A wet thumb pushes sideways on this pad to swing the latch of a pair of kitchen shears, and it must neither slip nor come off. It sits on a steel tail about 12 mm wide and 1.5 mm thick, in a 3.2 mm hole that is countersunk to 4.8 mm from below, and the tail's underside passes only 0.7 mm above other pieces. We need 50,000 a year.

With only 0.7 mm free under the tail, a rivet head or a nut won't go there. I mould the pad in polypropylene with a straight 3 mm stem, push it through the hole and stake the end, so that it fills the countersink and finishes flush. The 4.8 mm cone then holds it against being pulled off. Plain polypropylene without glass flows easily when it is staked.

The head is 10 mm across, which leaves about 1 mm of steel showing round it on the 12 mm tail. It stands 2.4 mm high, enough for the thumb to push against its side, and is domed with a 0.4 mm rounded rim so that it has no sharp edge.

CAD program (CadQuery, mm):

```python
"""Button. As staked: the end of the stem fills the latch's countersink."""

import math

import cadquery as cq

RIM_R = 0.4  # rounds the top edge of the head's rim
LATCH_T = 1.5
BUTTON_D, BUTTON_RIM, BUTTON_H = 10, 0.6, 2.4
BUTTON_STEM_D = 3
BUTTON_CSK = 4.8


def domed(d, rim, height, shank):
    """A domed head that stands on z = 0, and a shank of (radius, z) points below it."""
    rise = height - rim
    crown_r = (d**2 / 4 + rise**2) / (2 * rise)
    half = math.asin(d / 2 / crown_r) / 2
    middle = (crown_r * math.sin(half), height - crown_r * (1 - math.cos(half)))
    return (
        cq.Workplane("XZ")
        .polyline([(0, height), (0, shank[-1][1]), *shank[::-1], (d / 2, 0), (d / 2, rim)])
        .threePointArc(middle, (0, height))
        .close()
        .revolve(360, (0, 0), (0, 1))
        .faces("%CYLINDER")
        .edges(">Z")
        .fillet(RIM_R)
    )


r = BUTTON_STEM_D / 2

result = domed(BUTTON_D, BUTTON_RIM, BUTTON_H, [(r, 0), (r, BUTTON_CSK / 2 - r - LATCH_T), (BUTTON_CSK / 2, -LATCH_T)])
```
